- Carries the thumb catch that secures the lock lever of a folding drone arm.
- Grips a carbon arm tube of 49.94 mm. Datum: tube axis, at the collar's inner end; the next part inboard ends 1 mm before it.
- Catch: 18 mm wide, turning on a 3 x 24 mm spring pin across the tube, 35 from the axis and 10 along.
- The catch's heel, and its thumb tab after 25° of travel, both come to rest 30 from the axis.
- Spring: 5.5 mm outside, standing 24 along, with its foot 28 from the axis. About 10 N when pressed.
- The lever is held shut by its own linkage, so the catch only blocks accidental opening.
- Dust, spray and rinsing.
- 120,000 a year, four to an aircraft.

Everything here except the holes has the same outline along the tube, so an extruded profile gives the ring, the ears and the clamp lug at once. It is sawn to 48 mm, drilled in a jig and slit.

The ring is 2.5 mm thick. A lug with a 2 mm slit and one M4 screw with a lock nut closes it on the tube, so the carbon needs no hole and the collar can be set to the lever before it is tightened.

The ears stand 18.6 mm apart, which leaves the catch 0.3 mm on each side, and are 2.7 mm thick. The spring pin is pressed through both.

The flat floor between the ears lies 30 mm from the axis. It stops the catch both ways: the heel rests on it when shut, the thumb tab when pressed. The floor is 5 mm thick over the tube, so the 2 mm spring seat and its drill point still leave over 1 mm.

The model, in build123d:

```python
"""Catch collar."""

import math
from collections import defaultdict, namedtuple
from build123d import *

ARM_OFFSET = 20  # hinge to the tube's centre line
TUBE_D = 50
COLLAR_START, COLLAR_LENGTH, COLLAR_WALL, COLLAR_FLOOR = 136, 48, 2.5, 30
CATCH_PIVOT = (146, 55)
CATCH_WIDTH = 18
SPRING_X = 14
SPRING_D = 5.5
SPRING_SEAT = 2
SLIT = 2
CUT = Mode.SUBTRACT
X, Y, Z = Vector(1, 0, 0), Vector(0, 1, 0), Vector(0, 0, 1)
Bore = namedtuple("Bore", "place d depth tap tap_depth ream fine", defaults=(0, 0, 0, 0))


def tan(degrees):
    return math.tan(math.radians(degrees))


def cos(degrees):
    return math.cos(math.radians(degrees))


def at(point, z_dir=Z, x_dir=None):
    """A place at the point, with its z along z_dir."""
    return Plane(origin=point, x_dir=x_dir, z_dir=z_dir).location


def box_corners(x0, x1, y0, y1, r=0):
    return [(x0, y0, r), (x1, y0, r), (x1, y1, r), (x0, y1, r)]


def sketch(corners, on=Plane.XY, inset=0):
    """A sketch through corners (x, y) or (x, y, radius), moved inward by inset."""
    points = [Vector(*c[:2]) for c in corners]
    hand = math.copysign(1, sum(a.cross(b).Z for a, b in zip(points, points[1:] + points[:1])))
    turns = []
    for corner, before, here, after in zip(corners, points[-1:] + points[:-1], points, points[1:] + points[:1]):
        into, out = (here - before).normalized(), (after - here).normalized()
        here += Z.cross(into + out) * (hand * inset / (1 + into.dot(out)))
        r = max(corner[2] - inset * math.copysign(1, hand * into.cross(out).Z), 0.2) if len(corner) > 2 and corner[2] else 0
        half = into.get_angle(out) / 2
        turns.append((here - into * r * tan(half), here + (out - into).normalized() * r * (1 / cos(half) - 1), here + out * r * tan(half)) if r else (here,))
    with BuildSketch(on, mode=Mode.PRIVATE) as drawn:
        with BuildLine():
            for turn, following in zip(turns, turns[1:] + turns[:1]):
                if len(turn) == 3:
                    ThreePointArc(*turn)
                if (following[0] - turn[-1]).length > 1e-6:
                    Line(turn[-1], following[0])
        make_face()
    return drawn.sketch


def pad(corners, start, end, draft=0, on=Plane.XY, mode=Mode.ADD, inset=0):
    """Extrudes an outline from start to end along the plane's normal; with draft it narrows on the way."""
    foot = sketch(corners, on.offset(start), inset)
    if draft:
        return loft([foot, sketch(corners, on.offset(end), inset + abs(end - start) * tan(draft))], ruled=True, mode=mode)
    return extrude(foot, abs(end - start), dir=on.z_dir * (end - start), mode=mode)


def turned(profile, places=(Pos(),), mode=Mode.ADD):
    """Revolves a profile of (radius, z) or (radius, z, fillet) about the z of each place."""
    body = revolve(sketch(profile, Plane.XZ), Axis.Z, mode=Mode.PRIVATE)
    add([place * body for place in places], mode=mode)


def drilled(places, d, depth):
    return [Bore(place, d, depth) for place in places]


def cut_holes(holes):
    """Drills each hole down the -z of its place, ending in the drill's point."""
    kinds = defaultdict(list)
    for hole in holes:
        kinds[hole[1:]].append(hole.place)
    for (d, depth, tap, tap_depth, ream, _), places in kinds.items():
        r = (ream or d) / 2
        mouth = [(tap / 2, 0.5), (tap / 2, -tap_depth), (r, -tap_depth)] if tap else [(r, 0.5)]
        turned([(0, 0.5), *mouth, (r, -depth), (0, -depth - 0.6 * r)], places, CUT)


COLLAR_SCREW = at((0, -33, 10), X) * Pos(0, 0, 4.5)
CATCH_AT = (CATCH_PIVOT[1] - ARM_OFFSET, CATCH_PIVOT[0] - COLLAR_START)  # out from the tube's axis, along the collar
EAR_IN, EAR_OUT = CATCH_WIDTH / 2 + 0.3, CATCH_WIDTH / 2 + 3
COLLAR_HOLES = drilled([COLLAR_SCREW], 4.3, 11) + drilled([at((CATCH_AT[0], EAR_OUT, CATCH_AT[1]), Y)], 3, 26) + drilled([at((COLLAR_FLOOR, 0, CATCH_AT[1] + SPRING_X), X)], SPRING_D + 0.3, SPRING_SEAT)


def collar_section():
    with BuildSketch() as section:
        Circle(TUBE_D / 2 + COLLAR_WALL)
        add(sketch([(20, -EAR_OUT), (41, -EAR_OUT, 1), (41, -EAR_IN, 1), (COLLAR_FLOOR, -EAR_IN), (COLLAR_FLOOR, EAR_IN), (41, EAR_IN, 1), (41, EAR_OUT, 1), (20, EAR_OUT)]))
        add(sketch(box_corners(-4.5, 4.5, -38.5, -20, 1)))
        Circle(TUBE_D / 2, mode=CUT)
    return section.sketch


with BuildPart() as collar:
    extrude(collar_section(), COLLAR_LENGTH, dir=Z)
    pad(box_corners(-SLIT / 2, SLIT / 2, -40, -20), 0, COLLAR_LENGTH, mode=CUT)
    cut_holes(COLLAR_HOLES)

result = collar.part
```
